The pivot of a hand-tilted toy camera sits in an open drum, and the screw in it should be neither seen nor touched. This part closes the drum. Take the drum's rim as z = 0, with z pointing outward: the rim is 20.6 mm across outside and 18.6 mm inside, and the bore is 4.8 mm deep. The pivot screw has a 9 mm washer head that turns through 40° with the camera, and its highest point is at z −0.6. There is no load but a knock or a prying fingernail. The part is never removed in normal use. One goes on each aircraft, 100,000 a year.

A light cover that stays on for good can be glued, which keeps its face free of screws. I mould it in ABS as a round cap with a spigot.

The spigot is 18.44 mm across, which leaves 0.08 mm all round for glue, and goes 2 mm deep so that a knock cannot tip it. Its end is chamfered to find the bore. It is a ring about 1 mm thick, so it passes well outside the 9 mm washer and does not sink the face as a solid plug would.

The face is 1.2 mm thick. Its inner side lies at z 0.6, which leaves 1.2 mm above the turning screw. The rim is 20 mm across, 0.3 mm inside the drum's edge all round, so a small misfit does not show and a fingernail finds no overhang. Its outer edge is rounded to 0.7 mm. The mould parts at the shoulder behind the rim.

The model, in OpenSCAD:

```openscad
// Bracket cap. Glued into the drum, over the pivot screw. Drawn about z, which becomes the tilt axis. Here z points into the drum, whose rim lies at z = -23.4.

$fn = 96;

DRUM_D = 20.8;
DRUM_END = -23.4;
DRUM_WALL = 1.1;
CAP_D = 20;
CAP_END = -25.2;
CAP_WALL = 1.2;
GLUE_GAP = 0.08;               // all round the spigot

r = CAP_D / 2;
spigot = DRUM_D / 2 - DRUM_WALL - GLUE_GAP;

function xy(c) = [c[0], c[1]];
function unit(v) = v / norm(v);

// The points of an arc of radius r that rounds corner b, between a and c.
function rounded_corner(a, b, c, r) =
    let (
        u = unit(a - b),
        v = unit(c - b),
        half = acos(u * v) / 2,
        centre = b + unit(u + v) * r / sin(half),
        start = b + u * r / tan(half) - centre,
        from = atan2(start[1], start[0]),
        sweep = -sign(cross(u, v)) * (180 - 2 * half),
        steps = ceil($fn / 4)
    )
    [for (i = [0 : steps])
        let (t = from + sweep * i / steps)
        centre + r * [cos(t), sin(t)]];

// A face through [x, y, radius] corners.
module rounded_outline(corners) {
    n = len(corners);
    polygon([
        for (i = [0 : n - 1])
            let (c = corners[i])
            each c[2] > 0
                ? rounded_corner(xy(corners[(i + n - 1) % n]), xy(c), xy(corners[(i + 1) % n]), c[2])
                : [xy(c)]
    ]);
}

rotate_extrude()
    rounded_outline([
        [0, CAP_END, 0],
        [r, CAP_END, 0.7],
        [r, DRUM_END, 0],
        [spigot, DRUM_END, 0],
        [spigot, DRUM_END + 1.5, 0],
        [spigot - 0.3, DRUM_END + 2, 0],
        [spigot - 1, DRUM_END + 2, 0],
        [spigot - 1.1, CAP_END + CAP_WALL, 0.3],
        [0, CAP_END + CAP_WALL, 0]
    ]);
```
